Where a cable gland enters a robot's elbow, a moulded cover slides down over it and leaves an open slot that lets in fume. Close it. The gland is 46 mm across and stands on a flat steel plate, 70 mm above the joint that the cover lands on. The slot is centred on the gland; it is 53 mm wide at the joint, narrows to 48 mm and ends round, 94 mm up. The cover's wall there is 3 mm thick and its inner face stands 2 mm off the plate. A 1 mm gasket, which the cover squeezes to 0.8 mm, already lies in the joint and runs across the slot's mouth. The cover comes off for service and must go back on without fiddling. One per robot, 300 robots a year.

Nothing presses on this piece except the cover's edges, the gland and the gasket, so it must be soft. I use self-adhesive foam, laser cut. It sticks to the plate and stays there when the cover comes off.

It is 5 mm thick: 2 mm to bridge the gap behind the cover and 3 mm to fill the wall. The outline is the slot's own, 2 mm larger all round. Because the slot tapers, the cover starts freely and then wedges ever tighter as it goes down.

The 45 mm hole is 1 mm under the gland, so the foam grips it. The lower end is cut straight, 0.9 mm below the joint. In the slot's mouth no cover squeezes the gasket, so it stands 1 mm high and the foam presses on it by 1.9 mm, nearly as much as on the cover. A foam that ended 0.9 mm above the joint would meet the gasket by 0.1 mm at most. Laser-cut foam varies by more than that, so a slit could stay open under it and let in fume. The foam goes over the gland first, and its lower end is pushed up onto the gasket as it is stuck down.

The part in CadQuery (millimetres):

```python
"""Slot seal."""

import cadquery as cq

GASKET_FREE = 1  # in the slot's mouth, where no cover squeezes it

NOSE_AXIS = 70
SLOT_SEAL_THICK = 5


def fitting_slot(thick, grow):
    """The cover's slot round the gland; x runs up the plate from the joint."""
    return (
        cq.Workplane("XY")
        .polyline([(-1, -26.5), (NOSE_AXIS + 24, -24), (NOSE_AXIS + 24, 24), (-1, 26.5)])
        .close()
        .offset2D(grow, "intersection")
        .extrude(thick)
        .edges("|Z and >X")
        .fillet(23.5 + grow)
    )


def make_slot_seal():
    """It sticks to the plate at z = 0, and the cover's slot wedges on it."""
    gland = cq.Workplane("XY", origin=(NOSE_AXIS, 0, 0)).circle(22.5).extrude(SLOT_SEAL_THICK)
    mouth = cq.Workplane("YZ", origin=(GASKET_FREE - 1.9, 0, 0))  # the foam presses on the gasket by 1.9
    return fitting_slot(SLOT_SEAL_THICK, 2).cut(gland).copyWorkplane(mouth).split(keepTop=True)


result = make_slot_seal()
```
